The tensioner of a rubber track has a sliding square tube, pulled or pushed by a threaded rod. This piece joins the two.

- Tube: 35 × 35 mm outside, 3 mm wall, S235. This piece closes its rear end.
- Rod: M16, on the tube's centre line, secured behind by an 8 mm thick lock nut.
- Assembly: tube, this piece and rod go in together from the front, through a socket 36 mm square inside.
- Force along the rod: 1.5 kN, steady, with jolts.
- At least 25 mm beyond the tube's end is free for this piece and the nut at any setting.
- Wet, muddy surroundings; 600 a year.

Everything passes through the 36 mm socket, so the outline can be no larger than the tube itself: 35 × 35 mm, with 4 mm corners to match.

It is laser-cut from 10 mm S235 plate, which welds to the tube. A square edge would leave no place for that weld: the socket gives only 0.5 mm a side, and a bead on the flush seam stands prouder than that and jams. So the edge that meets the tube has a 2 mm × 45° bevel all round, milled after cutting, which the weld fills and is then ground flush. Inside the bevel, 1 mm of the tube's 3 mm wall still seats on the plate. The thickness is set by the thread. Ten millimetres gives M16 five full turns at 2 mm pitch, plenty for 1.5 kN, and the lock nut takes up the play. With the nut it occupies 18 mm behind the tube.

The laser cuts the hole and a tap finishes it, so no nut has to be held inside a closed tube. The thread is masked during coating, because the rod goes in afterwards.

CAD program (CadQuery, mm):

```python
"""Carrier end."""

import cadquery as cq

TUBE_R = 4
CARRIER = 35
END_PLATE_T = 10
WELD_BEVEL = 2  # filled by the weld, which is then ground flush to pass the socket


def make_carrier_end():
    return (
        cq.Workplane("XY")
        .box(CARRIER, CARRIER, END_PLATE_T, centered=(True, True, False))
        .edges("|Z")
        .fillet(TUBE_R)
        .faces("<Z")
        .edges()
        .chamfer(WELD_BEVEL)  # z = 0 meets the tube
        .faces(">Z")
        .workplane(origin=(0, 0, END_PLATE_T))
        .hole(2 * 8)  # M16
    )


result = make_carrier_end()
```
